- Holds the right-angle gearbox that drives a telescopic fork, and sets the mesh of its pinion with a moving rack.
- Datum: the top of the fork's base, a 10 mm aluminium plate that can be drilled to suit.
- The rack's pitch line runs level at 46.5 mm. The pinion has 32 teeth of module 1, so its axis belongs at 30.5 mm.
- Gearbox: 40 mm pilot, four M5 threads on a 52 mm circle at 45 degrees. With its motor it weighs 3.1 kg. The teeth lie 23 to 33 mm in front of its face.
- At peak the rack pushes with 1,100 N along its travel and 400 N downward.
- Screw heads on the moving rack pass 19 mm in front of the gearbox's face, and a deck passes 81.5 mm above the base.
- It must go back after service without setting the mesh again.
- 100 a year.

Accuracy is the point of this part: the distance from foot to bore is the gear mesh. The blank is laser-cut from 10 mm 6061, and then its foot and the 40 mm pilot bore are machined in one set-up, so no clamping error comes between them.

The rack's push tips the mount with 1,100 N x 46.5 mm = 51 N m. Two M5 threads in the foot, 62 mm apart, take that as about 825 N each, with their screws coming up through the base. This spacing sets the width of 78 mm. The downward force acts 28 mm from the gearbox's face, 23 mm from the plate's middle, and bends the plate by only 7 MPa.

Between the screws are two 6 mm reamed holes, 24 mm apart, for a dowel and a diamond pin, which bring the mount back to its place. The 10 mm plate and 5 mm screw heads leave 4 mm to the moving rack.

The model, in CadQuery:

```python
"""Reach mount. z starts at the underside of the fork's base, so the brief's datum, on which the foot stands, is at z = 10."""

import cadquery as cq

PLATE_T = 10
FORK_DOWEL = (6, 16)
MOUNT_DOWEL_Y = 12
REACH_Y, REACH_Z, REACH_FACE_X, MOUNT_HALF = 200, 40.5, -109, 39
OUTPUT_PILOT = 40
OUTPUT_PCD = 52
THREAD = {5: (0.8, 5.5)}
SIDES = (-1, 1)
SCREW_SIZE, SCREW_LENGTH = 5, 20

MOUNT_DOWELS = [(REACH_FACE_X + PLATE_T / 2, REACH_Y + s * MOUNT_DOWEL_Y) for s in SIDES]
MOUNT_SCREWS = [(REACH_FACE_X + PLATE_T / 2, REACH_Y + s * 31) for s in SIDES]


def blind_hole(d, depth, core, floor):
    """A hole up from z = 0: d wide to depth, core wide to floor, and the drill's point."""
    return (
        cq.Workplane("XZ")
        .polyline([(0, 0), (d / 2, 0), (d / 2, depth), (core / 2, depth), (core / 2, floor), (0, floor + 0.3 * core)])
        .close()
        .revolve(360, (0, 0, 0), (0, 1, 0))
    )


def blind_thread(size, length):
    """Tapped two pitches past length, and drilled three more."""
    pitch = THREAD[size][0]
    return blind_hole(size, length + 2 * pitch, size - pitch, length + 5 * pitch)


def blind_reamed_hole(d, depth):
    """Reamed along z to depth, and drilled 0.5 further."""
    return blind_hole(d, depth, d - 0.3, depth + 0.5)


top = REACH_Z + 31

# The plate, with the gearbox's pilot bore and screw holes
mount = (
    cq.Workplane("YZ", origin=(REACH_FACE_X, REACH_Y, REACH_Z))
    .moveTo(0, (PLATE_T + top) / 2 - REACH_Z)
    .rect(2 * MOUNT_HALF, top - PLATE_T)
    .moveTo(0, 0)
    .circle(OUTPUT_PILOT / 2)
    .polarArray(OUTPUT_PCD / 2, 45, 360, 4)
    .circle(THREAD[SCREW_SIZE][1] / 2)
    .extrude(PLATE_T)
    .edges("|X and >Z")
    .fillet(8)
)

# Threads and dowel holes in the underside
for x, y in MOUNT_SCREWS:
    mount = mount.cut(blind_thread(SCREW_SIZE, SCREW_LENGTH).translate((x, y, 0)))
for x, y in MOUNT_DOWELS:
    mount = mount.cut(blind_reamed_hole(FORK_DOWEL[0], FORK_DOWEL[1] + 0.5).translate((x, y, 0)))

result = mount
```
